The bare aluminium lid of a prismatic battery cell needs an insulating cover. Positions are from the lid's middle, with the positive end at +.

- The covered cell is 71.7 x 174.2 mm with 3.4 mm corners, and the cover may not reach past it.
- A film 0.1 mm thick is folded 6 mm in over the lid's edge; its inner border must be covered.
- Height above that film: 0.8 mm at most.
- Plastic collars, 27 mm square with 4 mm corners, stand at +61.5 and -61.5 mm. The positive one has a shelf, 35 mm across the cell and 15 mm along it with 1.5 mm corners, centred at +49.5 mm.
- An oval vent film, 31 mm across the cell and 20 mm along it, lies in the middle. It must be free to lift off.
- A serial code, up to 10 mm wide, is marked between the vent film and -21 mm. It must stay readable.
- The welded filling port at +30 mm is to be covered.
- Insulation: 2.5 kV DC to neighbouring cells.
- Ten years' life; 2,000,000 a year.

A flat sheet with windows does this job, so I die cut it from 0.3 mm self-adhesive polycarbonate. At 2.5 kV the sheet sees 2.5 / 0.3 = 8.3 kV/mm; the whole covering still has to pass its voltage test.

The outline is 69.7 x 172.2 mm, 1 mm inside the cell's edge all round. The sheet can therefore be laid slightly off without sticking out, and it still covers the inner border of the folded film.

Round the neighbouring parts, the windows leave 0.2 mm a side: 27.4 mm square round the collars, 35.4 x 15.4 mm round the shelf, and an oval of 31.4 x 20.4 mm round the vent film. The patch therefore never holds the vent film down. The shelf's window runs into that of its collar.

For the code, a 12 mm wide window runs from the vent's to -22 mm and leaves 11.8 mm of the lid in view. A window 10 mm wide that ended at -21 mm would give a 10 mm code no margin: laid 0.2 mm off, the sheet would hide the code's edge and could spoil its reading. With 1 mm to spare on both sides and at the end, 0.8 mm is still left then. The sheet is unbroken over the filling port.

The part in CadQuery (millimetres):

```python
"""Top patch."""

import cadquery as cq

WIDTH = 71.7
LENGTH = 174.2
POST_PITCH = 123
POST_Y = POST_PITCH / 2
PATCH_T = 0.3
PATCH_RIM = 1
CODE_W, CODE_L = 12, 22  # window for the serial code, from the vent's middle; 1 clear of the widest code
CORNER_R = 3.2  # the bare cell's; its films add 0.2
PLAY = 0.1  # the windows leave twice this a side
VENT_L, VENT_W = 31, 20
COLLAR = 27
COLLAR_R = 4
SHELF_L, SHELF_W = 35, 15  # the positive collar's shelf, across and along the cell
BLOCK_AT = -12
BLOCK_R = 1.5
POSTS = [(0, POST_Y), (0, -POST_Y)]

collars = (
    cq.Workplane("XY")
    .pushPoints(POSTS)
    .rect(COLLAR + 4 * PLAY, COLLAR + 4 * PLAY)
    .extrude(PATCH_T)
    .edges("|Z")
    .fillet(COLLAR_R)
)
shelf = (
    cq.Workplane("XY")
    .center(0, POST_Y + BLOCK_AT)
    .rect(SHELF_L + 4 * PLAY, SHELF_W + 4 * PLAY)
    .extrude(PATCH_T)
    .edges("|Z")
    .fillet(BLOCK_R)
)
vent = cq.Workplane("XY").slot2D(VENT_L + 4 * PLAY, VENT_W + 4 * PLAY).extrude(PATCH_T)
code = cq.Workplane("XY").center(0, -CODE_L / 2).rect(CODE_W, CODE_L).extrude(PATCH_T)

patch = (
    cq.Workplane("XY")
    .rect(WIDTH - 2 * PATCH_RIM, LENGTH - 2 * PATCH_RIM)
    .extrude(PATCH_T)
    .edges("|Z")
    .fillet(CORNER_R - PATCH_RIM)
    .cut(collars)
    .cut(shelf)
    .cut(vent)
    .cut(code)
)

result = patch
```
